The fixed half of a small outrunner motor needs a body that joins its stator and bearings to an arm. Heights are from the arm's face: four M3 screws come up through the arm on a 19 mm circle and reach 5 mm, two 6 x 12 x 4 mm bearings sit at 3.8 to 7.8 and 13.5 to 17.5 mm, and a stator with a 14 mm bore rests at 9.2 mm, its coils hanging 2 mm lower. Around it turns a steel ring of 30.8 mm bore whose lower edge is at 5.5 mm. The shaft ends at 2.2 mm, where a screw and a washer press an O-ring of 1.5 mm cord and a second washer, 0.5 mm thick, up against the lower bearing to preload both; these turn with the shaft and are up to 9.5 mm across. The propeller pulls the lower bearing upward with 25 N, and the reaction torque peaks at 0.31 N m. Three leads must get out at the side and cooling air must get in; 8,000 are made a year.

Both bearings have to share one axis, because the magnets run only a fraction of a millimetre from the stator. That makes this a turned part, in 7075 aluminium, milled afterwards and anodised.

Each bearing enters from its own end into an 11.99 mm seat, a light press, and stops on a shoulder. The 10.6 mm bore between the seats backs the outer rings only. The lower shoulder takes the propeller's 25 N directly.

Outside, the tube is 13.95 mm, which leaves a thin film for bonding the stator. A 15.5 mm step sets the stator's height. The wall over the upper bearing is about 1 mm.

The foot is 25.6 mm across and 4.5 mm thick, giving each M3 screw 4.5 mm of thread and leaving 1 mm below the turning ring. Four 13 mm scallops between the screws let air in and the leads out.

The model, in CadQuery:

```python
"""Motor base."""

import cadquery as cq

CORNERS = [(-1, -1), (1, -1), (1, 1), (-1, 1)]  # signs of x and y for the four screw holes
MOTOR_PCD = 19  # four M3, the standard foot of 28 mm motors
FOOT_D, FOOT_T, SCALLOP_D, SCALLOP_AT = 25.6, 4.5, 13, 15
TUBE_D, TUBE_SHOULDER_D, TUBE_BORE, TUBE_TOP = 13.95, 15.5, 10.6, 17.5
BEARING_W = 4
BEARING_SEAT = 11.99  # a light press
SHAFT_Z = 2.2
O_RING_GAP = 1.1  # 0.4 of squeeze, which outlasts the 0.24 that two bearings may be narrow
WASHER_T = 0.5
THRUST_Z = SHAFT_Z + O_RING_GAP
BEARING_Z = (THRUST_Z + WASHER_T, TUBE_TOP - BEARING_W)
STATOR_Z = 9.2
LEAD_IN = 0.3


def turned(profile):
    """The solid that an (r, z) profile sweeps about z."""
    return cq.Workplane("XZ").polyline(profile).close().revolve(360, (0, 0, 0), (0, 1, 0))


MOTOR_HOLES = [(i * MOTOR_PCD / 8 ** 0.5, j * MOTOR_PCD / 8 ** 0.5) for i, j in CORNERS]

seat, tube, c = BEARING_SEAT / 2, TUBE_D / 2, LEAD_IN
base = (
    turned([(seat + c, 0), (FOOT_D / 2, 0), (FOOT_D / 2, FOOT_T), (TUBE_SHOULDER_D / 2, FOOT_T), (TUBE_SHOULDER_D / 2, STATOR_Z),
            (tube, STATOR_Z), (tube, TUBE_TOP - c), (tube - c, TUBE_TOP), (seat + c, TUBE_TOP), (seat, TUBE_TOP - c), (seat, BEARING_Z[1]),
            (TUBE_BORE / 2, BEARING_Z[1]), (TUBE_BORE / 2, BEARING_Z[0] + BEARING_W), (seat, BEARING_Z[0] + BEARING_W), (seat, c)])
    .copyWorkplane(cq.Workplane("XY", origin=(0, 0, TUBE_TOP)))
    .polarArray(SCALLOP_AT, 0, 360, 4)
    .hole(SCALLOP_D)  # cooling air, and the way out for the leads
    .pushPoints(MOTOR_HOLES)
    .hole(3)  # M3
)

result = base
```
